Torque leaves this robot gear through a flexible toothed cup, the part wanted here. Depths run from its bolted end face toward the motor.

- Output flange: clamped on the end face over a friction shim, by six M5 bolts on a 19 mm circle. A clamp ring inside, 28 mm across, bears at 3 mm; its 9.97 mm spigot passes through and centres everything.
- Flexible bearing: 41.7 mm outside, 6.5 mm wide, from 18.5 to 25 mm. It lifts the teeth by 0.27 mm at two lobes.
- Fixed ring: 146 internal teeth, module 0.3, from 16.5 to 27.5 mm. Behind the teeth the housing's bore is 46 mm.

The ratio is 72:1. Torque is 31 N m rated and 70 N m peak; input speed reaches 7,300 rpm, so the wall is bent up to 14,600 times a minute. It runs in grease. Make 10,000 a year.

At 14,600 bends a minute, fatigue rules. I choose 42CrMo4, forged and tempered before cutting, then turned thin and hobbed. Nothing is quenched afterwards, so the teeth keep their shape.

For 72:1 there are 144 teeth, two fewer than the ring. Barrel and diaphragm are 0.3 mm thick. The most loaded section is the diaphragm just outside the boss fillet: 70,000/(2π × 14.5² × 0.3) = 177 MPa of shear at peak. The boss is 27 mm across and 3 mm thick, which leaves 1.25 mm of metal outside the bolt holes. A larger boss would lower that stress but shorten the 7 mm of diaphragm that has to flex.

The barrel leans out as a cone when bent. So the teeth are tapered, about 0.05 mm further in at the mouth, and bear along their length. The bore is 0.01 mm under the bearing's outside, with a small lead-in. Bending life remains to be tested.

CAD program (build123d, mm):

```python
"""Cup 17 flexspline. Its bolted end face lies at z = 23.5 and its open mouth at z = -2, so depths from the end face run down, toward -z."""

from math import cos, radians, sin, sqrt, tan
from types import SimpleNamespace as Sizes
from build123d import *

FLANK = 25
TIP, RING_TIP, DEDENDUM = 0.5, 0.3, 1.25  # in modules from the pitch circle: the flexspline's tips, the ring's tips, the hob's depth
CREST = 0.85  # the teeth are tapered against the barrel's cone from the mouth to where it lifts them so many modules
HEEL = 0.1  # in modules, the tips at the teeth's inner end: they lift less there, and full ones would clash as they leave the mesh
TIP_ROOM = 0.2
RUN_OUT = 25  # slope from the toothed band down to the plain wall
BALL_PLAY = 0.02  # in a flexible bearing as it is sold; the fits on both its rings take up half of that play or more
RACE_GAP = 0.5  # from the rollers' pitch circle to each ring
ROLLER_PLAY = 0.0  # in the V: the rollers are picked from graded ones, to a light preload
RELIEF_W = {4: 1, 5: 1, 7.5: 1.5, 8: 1.5, 9: 2}
SNUG = 0.01
FINE = 0.3
END_THREAD = 3
CLEAR = {2: 2.4, 2.5: 2.9, 3: 3.4, 4: 4.5, 5: 5.5, 6: 6.6, 8: 9.0}  # ISO 273, medium
GLAND = {0.8: (1.1, 0.6), 1: (1.5, 0.75), 1.5: (2, 1.15)}  # width and depth of the groove for an O-ring's cord


def gear_set(m, teeth, lift, bore, lead, cam_d, press, width, ball, corner, balls=23):
    """One frame size. Flexspline: module, teeth, lift over the balls in modules, bore and its lead-in. Flexible bearing: bore, fit, width, ball, corner radius and number of balls."""
    r, section = m * teeth / 2, (bore - cam_d) / 2
    return Sizes(
        module=m, teeth=teeth, ring_teeth=teeth + 2, pitch_r=r, lift=lift * m, bore_r=bore / 2, seat_r=(bore - SNUG) / 2, lead=lead,
        tip_r=r + TIP * m, heel_r=r + HEEL * m, ring_tip_r=r + RING_TIP * m,
        wave=lift * m + BALL_PLAY - (press + SNUG) / 2,  # the cam's: the bearing's play takes from the lift, and its two fits add to it
        cam_r=cam_d / 2, press=press, width=width, ball=ball, balls=balls, corner=corner, ball_r=(bore + cam_d) / 4, land=(section - ball) / 2 + ball / 12)


GEAR_14 = gear_set(m=0.3, teeth=120, lift=0.9, bore=34.5, lead=0.1, cam_d=25, press=0.01, width=6, ball=3.5, corner=0.3, balls=21)
GEAR_17 = gear_set(m=0.3, teeth=144, lift=0.9, bore=41.7, lead=0.1, cam_d=30, press=0.01, width=6.5, ball=4.5, corner=0.3, balls=21)
GEAR_20 = gear_set(m=0.3, teeth=170, lift=0.9, bore=49.3, lead=0.1, cam_d=36, press=0.01, width=8, ball=5, corner=0.4)
GEAR_32 = gear_set(m=0.4, teeth=200, lift=0.95, bore=77.6, lead=0.2, cam_d=58, press=0.02, width=12, ball=7.5, corner=0.6)
GEAR_40 = gear_set(m=0.5, teeth=200, lift=0.95, bore=97, lead=0.2, cam_d=72, press=0.02, width=15, ball=9.5, corner=0.8)


def race(pitch_d, z, roller, count, skin):
    """A crossed roller race: a square standing on its corner, which reaches so far from its middle."""
    # A full complement, with no spacers: the rollers have some room round the race, but no further one goes in
    # skin is the depth to which the raceways are induction hardened before they are ground
    return Sizes(r=pitch_d / 2, z=z, roller=roller, count=count, inner_r=pitch_d / 2 - RACE_GAP, outer_r=pitch_d / 2 + RACE_GAP,
                 reach=(roller + ROLLER_PLAY) / sqrt(2), relief=RELIEF_W[roller], skin=skin)


def circle(d, count, size, start=0.0, **more):
    """A bolt circle for screws of that size, with its first hole at the angle start."""
    return Sizes(r=d / 2, count=count, size=size, start=start, **more)


def ring_seat(middle_d, cord):
    """An O-ring as it lies, and its groove. It is bought in the next stock bore below, and stretched by about 1% at most."""
    bore = round(middle_d - cord, 1)
    return Sizes(r=middle_d / 2, bore=int(bore) if bore > 10 else bore, cord=cord, width=GLAND[cord][0], depth=GLAND[cord][1])


def shaft_support(bearing, d, width, hub_d, web, boss_d, ring, dish):
    """A hat's rear cover. Its two ISO 15 ball bearings: number, outer diameter and width. Then its hub, web, boss and O-ring."""
    # The web falls by dish from the spigot to the hub, clear of the diaphragm as the wave generator's thrust bends it
    return Sizes(bearing=bearing, r=d / 2, width=width, hub_r=hub_d / 2, web=web, boss_r=boss_d / 2, ring=ring, dish=dish)


def clip_seat(thick, groove_d, groove_w, back, lug, hole, gap):
    """A DIN 471 circlip and its groove."""
    return Sizes(thick=thick, r=groove_d / 2, groove_w=groove_w, back=back, lug=lug, hole=hole, gap=gap)


HAT_20 = Sizes(
    name="Hat 20", gear=GEAR_20, d=90, height=16, brim=2.3, brim_d=74, pilot_d=88.4, inner_top=17, spline_d=70, top=26, band=11, wall=0.25, bend=1, spigot_d=55, spigot=2.5,
    race=race(70.5, 7, 5, 44, skin=1.0), seal_d=78, seal_w=4, brim_ring=ring_seat(76, 1), spline_cord=0.8, face_groove=(54.6, 1.0, 0.6),
    mounts=circle(84, 12, 3), brim_screws=circle(84, 4, 3, 15, length=8),
    outputs=circle(62, 16, 3, 11.25, depth=5.5), spline_screws=circle(62, 4, 2.5, length=10, sink_d=5),
    plug_d=7.5, plug_at=45, pin_r=29.5, pin_d=2, pin=12, plug_way=-1,
    cover=shaft_support(6806, 42, 7, hub_d=47, web=3.3, boss_d=78, ring=ring_seat(75.6, 0.8), dish=0.5), clip=clip_seat(1.5, 28.6, 1.6, back=3.5, lug=5, hole=2, gap=4.2),
    shaft_d=30, shaft_bore=21, shaft_foot=-11, shaft_top=40.5, collar=3, rated=52, peak=107, tilt=187, rpm=6500, grams=890)
HAT_32 = Sizes(
    name="Hat 32", gear=GEAR_32, d=142, height=23, brim=2.8, brim_d=116, pilot_d=139.6, inner_top=24, spline_d=110, top=37.5, band=16.5, wall=0.4, bend=1.5, spigot_d=87, spigot=3,
    race=race(111, 9.5, 7.5, 46, skin=1.1), seal_d=122, seal_w=5.5, brim_ring=ring_seat(119.5, 1.5), spline_cord=1.5, face_groove=(89, 1.5, 0.75),
    mounts=circle(132, 12, 5), brim_screws=circle(132, 4, 4, 15, length=10),
    outputs=circle(100, 16, 5, 11.25, depth=8), spline_screws=circle(100, 4, 4, length=16, sink_d=7.5),
    plug_d=11, plug_at=45, pin_r=46.8, pin_d=3, pin=18, plug_way=-1,
    cover=shaft_support(6809, 58, 7, hub_d=66, web=4.5, boss_d=124, ring=ring_seat(119.5, 1.5), dish=1), clip=clip_seat(1.75, 42.5, 1.85, back=4.7, lug=6.7, hole=2.5, gap=5.6),
    shaft_d=45, shaft_bore=36, shaft_foot=-14.5, shaft_top=51, collar=4, rated=178, peak=433, tilt=580, rpm=4800, grams=3100)
HAT_40 = Sizes(
    name="Hat 40", gear=GEAR_40, d=170, height=29, brim=2.8, brim_d=144, pilot_d=167, inner_top=30, spline_d=135, top=46.5, band=20, wall=0.5, bend=2, spigot_d=108, spigot=3.5,
    race=race(133, 12, 9, 46, skin=1.3), seal_d=146, seal_w=6.5, brim_ring=ring_seat(145.5, 1.5), spline_cord=1.5, face_groove=(109, 1.5, 0.75),
    mounts=circle(158, 12, 6), brim_screws=circle(158, 4, 4, 15, length=12),
    outputs=circle(122, 16, 6, 11.25, depth=9), spline_screws=circle(122, 4, 5, length=20, sink_d=9),
    plug_d=13, plug_at=45, pin_r=57, pin_d=3, pin=22, plug_way=-1,
    cover=shaft_support(6812, 78, 10, hub_d=88, web=4.5, boss_d=150, ring=ring_seat(146, 1), dish=1), clip=clip_seat(2, 57, 2.15, back=5.8, lug=7.4, hole=2.5, gap=6.3),
    shaft_d=60, shaft_bore=46, shaft_foot=-13, shaft_top=66, collar=5, rated=345, peak=738, tilt=849, rpm=4000, grams=5400)
FLAT_14 = Sizes(
    name="Flat 14", gear=GEAR_14, d=70, height=13.5, brim=2, brim_d=55, pilot_d=68.4, top=15.5, band=6.5, wall=0.15, bend=0.8, spigot_d=38.5,
    race=race(49, 5, 4, 38, skin=0.6), seal_d=58, seal_w=3.5, brim_ring=ring_seat(57.5, 1),
    mounts=circle(64, 8, 3), brim_screws=circle(64, 4, 2, 22.5, length=6), outputs=circle(43, 8, 3, depth=5),
    plug_d=6, plug_at=67.5, pin_r=32, pin_d=2, pin=10, plug_way=1,
    cam_bore=11, cam_threads=circle(18, 4, END_THREAD, 45), rated=5.4, peak=19, tilt=37, rpm=8500, grams=330)
FLAT_17 = Sizes(
    name="Flat 17", gear=GEAR_17, d=80, height=14.5, brim=2, brim_d=65, pilot_d=78.4, top=16.5, band=7, wall=0.15, bend=0.8, spigot_d=46,
    race=race(59, 5.5, 4, 46, skin=0.6), seal_d=68, seal_w=3.5, brim_ring=ring_seat(67.5, 1),
    mounts=circle(74, 12, 3), brim_screws=circle(74, 4, 2, 15, length=6), outputs=circle(52, 12, 3, depth=5),
    plug_d=6, plug_at=75, pin_r=37, pin_d=2, pin=10, plug_way=1,
    cam_bore=12, cam_threads=circle(21, 4, END_THREAD, 45), rated=16, peak=37, tilt=62, rpm=7300, grams=420)
CUP_14 = Sizes(
    name="Cup 14", gear=GEAR_14, d=73, flange=7, pilot_d=40, foot=-4, drum_d=56, seam=18, shoulder=30.5, rim_d=42.5, top=34,
    mouth=-2, band=8, wall=0.2, bend=0.6, room_d=38.5, boss_d=23, boss=2.4, boss_top=21, spigot_d=44.5, spigot=3, spigot_cord=1,
    race=race(36.2, 25.5, 4, 28, skin=0.8), output_d=31, face_d=29, seal_d=39, seal_w=3, output_bore=11, clamp=2.5,
    mounts=circle(65, 6, 4), mount_threads=circle(65, 6, 4, 30), ring_screws=circle(50, 8, 3, length=18),
    outputs=circle(23, 6, 4, depth=8), boss_screws=circle(17, 6, 4, 30, length=12),
    hub_d=14, hub_bore=6, key=(2, 1), rated=10, peak=36, tilt=41, rpm=8500, grams=520)
CUP_17 = Sizes(
    name="Cup 17", gear=GEAR_17, d=79, flange=8, pilot_d=48, foot=-4, drum_d=63, seam=21, shoulder=33, rim_d=49.5, top=37,
    mouth=-2, band=9, wall=0.3, bend=0.8, room_d=46, boss_d=27, boss=3, boss_top=23.5, spigot_d=51, spigot=3, spigot_cord=1,
    race=race(41.5, 28.5, 4, 32, skin=0.9), output_d=38, face_d=35, seal_d=46, seal_w=3, output_bore=10, clamp=2.5,
    mounts=circle(71, 8, 4), mount_threads=circle(71, 8, 4, 22.5), ring_screws=circle(57, 10, 3, 18, length=18),
    outputs=circle(27, 6, 5, depth=9), boss_screws=circle(19, 6, 5, 30, length=12),
    hub_d=18, hub_bore=8, key=(2, 1), rated=31, peak=70, tilt=64, rpm=7300, grams=680)
CUP_32 = Sizes(
    name="Cup 32", gear=GEAR_32, d=138, flange=12, pilot_d=90, foot=-5, drum_d=113, seam=35, shoulder=52, rim_d=97, top=57,
    mouth=-3, band=16.5, wall=0.45, bend=2, room_d=86, boss_d=54, boss=2.7, boss_top=34, spigot_d=97, spigot=3.5, spigot_cord=1.5,
    race=race(82.5, 44.5, 8, 32, skin=1.1), output_d=76, face_d=70, seal_d=92, seal_w=4.5, output_bore=26, clamp=4,
    mounts=circle(125, 12, 6), mount_threads=circle(125, 12, 6, 15), ring_screws=circle(105, 16, 4, length=25),
    outputs=circle(55, 8, 10, depth=14), boss_screws=circle(40, 8, 8, 22.5, length=20),
    hub_d=26, hub_bore=14, key=(5, 2.3), rated=178, peak=433, tilt=313, rpm=4800, grams=3200)
HATS, FLATS, CUPS = (HAT_20, HAT_32, HAT_40), (FLAT_14, FLAT_17), (CUP_14, CUP_17, CUP_32)
ROOT_FILLET = 1.0  # where a diaphragm meets its brim or boss
CAM_SINK = 0.5  # the wave generator's face lies this far inside the flexspline's mouth
for unit in HATS + FLATS + CUPS:
    gear, balls = unit.gear, CAM_SINK + unit.gear.width / 2
    cone = gear.lift / ((unit.boss_top - unit.boss - unit.mouth if unit in CUPS else unit.top) - balls)
    mouth_lift, crest_lift = gear.lift + cone * balls, CREST * gear.module
    crest, run_out = (mouth_lift - crest_lift) / cone, (gear.heel_r - gear.seat_r - unit.wall) / tan(radians(RUN_OUT))
    unit.gear = Sizes(
        **vars(gear), barrel_r=gear.seat_r + unit.wall, crest=crest, run_out=run_out, ring_root_r=gear.tip_r + mouth_lift + TIP_ROOM * gear.module,
        # From the mouth, and how far out the teeth are shifted there: so their flanks bear all along the band
        taper=[(0, gear.lift - mouth_lift), (crest, gear.lift - crest_lift), (unit.band + run_out, 0)])


def half_section(corners):
    """The face to revolve, through corners (r, z). A third number chamfers that corner, or rounds it if it is negative."""
    with BuildSketch() as section:
        with BuildLine():
            Polyline(*[c[:2] for c in corners], close=True)
        make_face()
        for r, z, size in (c for c in corners if len(c) == 3):
            corner = section.vertices().sort_by_distance((r, z, 0))[0]
            if size > 0:
                chamfer(corner, size)
            else:
                fillet(corner, -size)
    return Plane.XZ * section.sketch


def toothed_face(corners, z):
    with BuildSketch(Plane.XY.offset(z)) as face:
        Polygon(*corners, align=None)
    return face.sketch


def angles(c):
    return [c.start + 360 * k / c.count for k in range(c.count)]


def spots(c):
    return [(c.r * cos(radians(a)), c.r * sin(radians(a))) for a in angles(c)]


def on(c, z, way=1):
    """The places of a bolt circle on a face at z that looks up (way = 1) or down (-1)."""
    return [Location((x, y, z), (0 if way > 0 else 180, 0, 0)) for x, y in spots(c)]


def from_mouth(u, depth):
    """The height that lies so far in from the flexspline's mouth."""
    return u.mouth + depth if u in CUPS else u.top - depth


def band_corners(u):
    """The flexspline's outline from the plain wall over the tips and round the mouth, which has a lead-in for the ring and one for the bearing."""
    g = u.gear
    corners = [(g.barrel_r, u.band + g.run_out), (g.heel_r, u.band), (g.tip_r, g.crest), (g.tip_r, 0, FINE), (g.seat_r + g.lead, 0), (g.seat_r, CAM_SINK)]
    return [(r, from_mouth(u, depth), *size) for r, depth, *size in corners]


def tooth_gaps(u):
    """What the hob takes out of a flexspline as it follows the taper; a tooth lies on +x."""
    g = u.gear
    outline = [(g.pitch_r + h * g.module, side * g.module * (radians(45) + h * tan(radians(FLANK)))) for side, h in ((-1, -DEDENDUM), (-1, 1), (1, 1), (1, -DEDENDUM))]
    with BuildPart() as gap:
        for (near, shift), (far, next_shift) in zip(g.taper, g.taper[1:]):
            run = Vector(next_shift - shift, 0, from_mouth(u, far) - from_mouth(u, near))
            extrude(toothed_face([(r + shift, y) for r, y in outline], from_mouth(u, near)), run.length, dir=run.normalized())
    return [Rot(0, 0, 360 * (k + 0.5) / g.teeth) * gap.part for k in range(g.teeth)]


def cup_flexspline_section(u):
    g, floor = u.gear, u.boss_top - u.boss
    return [(g.seat_r, floor, -u.bend), *reversed(band_corners(u)), (g.barrel_r, floor + u.wall, -u.bend - u.wall), (u.boss_d / 2, floor + u.wall, -ROOT_FILLET),
            (u.boss_d / 2, u.boss_top, FINE), (u.output_bore / 2, u.boss_top, FINE), (u.output_bore / 2, floor, FINE)]


u = CUP_17

with BuildPart() as flexspline:
    revolve(half_section(cup_flexspline_section(u)), Axis.Z)
    with Locations(*on(u.boss_screws, u.boss_top)):
        Hole(CLEAR[u.boss_screws.size] / 2)
    add(tooth_gaps(u), mode=Mode.SUBTRACT)

result = flexspline.part
```
